Four quadcopter arms, each 4 mm thick and about 18 to 20 mm wide at the root, meet at the frame's centre at 52.5° to the body's axis (x). A 2 mm plate closes them on one side. You are designing the piece that closes the other.

Twelve M3 button-head screws, heads 5.7 mm across, enter through it at (±5.25, ±7), (±15.25, ±15.25) and (±18, ±24) from the centre.

At full thrust each pair of arms on one side of the body lifts 22 N at 89.3 mm from the centreline. This piece and the 2 mm plate carry that moment across between them. It faces the ground on landing, must not conduct, and may weigh 6 g. Quantity: 3,000 a year.

The moment across the centre is 22 x 89.3 = 1,960 N·mm. With 4 mm arms between them, a 1.5 mm brace and the 2 mm plate have their mid-planes 5.75 mm apart, so each carries 340 N in its own plane. Over 45 x 1.5 mm that is 5 MPa. Thickness is therefore not set by strength, and 2 mm would weigh nearly 7 g.

Phenolic laminate insulates and brings the piece to about 5 g. It is drilled and routed from flat sheet.

The outline is 47 x 59 mm, enough to leave more than 2 mm of sheet round the outermost screw heads. It draws in between the arms at both sides, where there is nothing to clamp. The middle has no windows, since the load crosses there. Holes are 3.2 mm, with a 0.3 mm lead-in on the outer face, where the screws enter.

The part in OpenSCAD (millimetres):

```openscad
// Brace. The outer jaw of the arm clamp.

$fn = 96;
eps = 0.01;

THIN_T = 1.5;
STACK = 30.5;  // flight controller pattern, M3 on a 30.5 square
INNER_SCREW = [5.25, 7];
STACK_SCREW = [STACK / 2, STACK / 2];
OUTER_SCREW = [18, 24];
CLAMP = [INNER_SCREW, STACK_SCREW, OUTER_SCREW];  // the three screws of one arm
M3_CLEAR = 3.2;
LEAD_IN = 0.3;  // chamfer where a screw enters a plate
BRACE_OUTLINE = [[0, 22.6, 17], [13.5, 29.6, 9], [23.7, 29.6, 6.2], [22.4, 0, 200]];
ARC_STEPS = 24;  // facets in each rounded corner

module four_ways(points) {
    for (p = points, end = [-1, 1], side = [-1, 1])
        translate([end * p.x, side * p.y]) children();
}

function reversed(list) = [for (i = [len(list) - 1 : -1 : 0]) list[i]];

function unit(v) = v / norm(v);

// The arc of radius r that rounds corner p between its neighbours a and b.
function rounded(a, p, b, r) =
    let (
        u = unit(a - p),
        v = unit(b - p),
        half_angle = acos(u * v) / 2,
        centre = p + unit(u + v) * r / sin(half_angle),
        from = p + u * r / tan(half_angle) - centre,
        start = atan2(from.y, from.x),
        turn = sign(u.y * v.x - u.x * v.y) * (180 - 2 * half_angle)
    )
    [for (i = [0 : ARC_STEPS])
        let (t = start + turn * i / ARC_STEPS)
        centre + r * [cos(t), sin(t)]];

// A face through corners [x, y, radius], each rounded with its own radius.
module outline(corners) {
    n = len(corners);
    xy = [for (c = corners) [c[0], c[1]]];
    polygon([
        for (i = [0 : n - 1])
            each rounded(xy[(i + n - 1) % n], xy[i], xy[(i + 1) % n], corners[i][2])
    ]);
}

// The corners of one side, followed by those of the other.
function mirrored_in_y(half) =
    concat(half, [for (c = reversed(half)) if (c[1] != 0) [c[0], -c[1], c[2]]]);

// The corners of one end, after those of the other.
function mirrored_in_x(half) =
    concat([for (c = reversed(half)) if (c[0] != 0) [-c[0], c[1], c[2]]], half);

module screw_hole() {
    translate([0, 0, -eps])
        cylinder(h = THIN_T + 2 * eps, d = M3_CLEAR);
    translate([0, 0, THIN_T - LEAD_IN])
        cylinder(h = LEAD_IN + eps, r1 = M3_CLEAR / 2, r2 = M3_CLEAR / 2 + LEAD_IN + eps);
}

module brace() {
    difference() {
        linear_extrude(height = THIN_T)
            outline(mirrored_in_y(mirrored_in_x(BRACE_OUTLINE)));
        four_ways(CLAMP) screw_hole();
    }
}

brace();
```
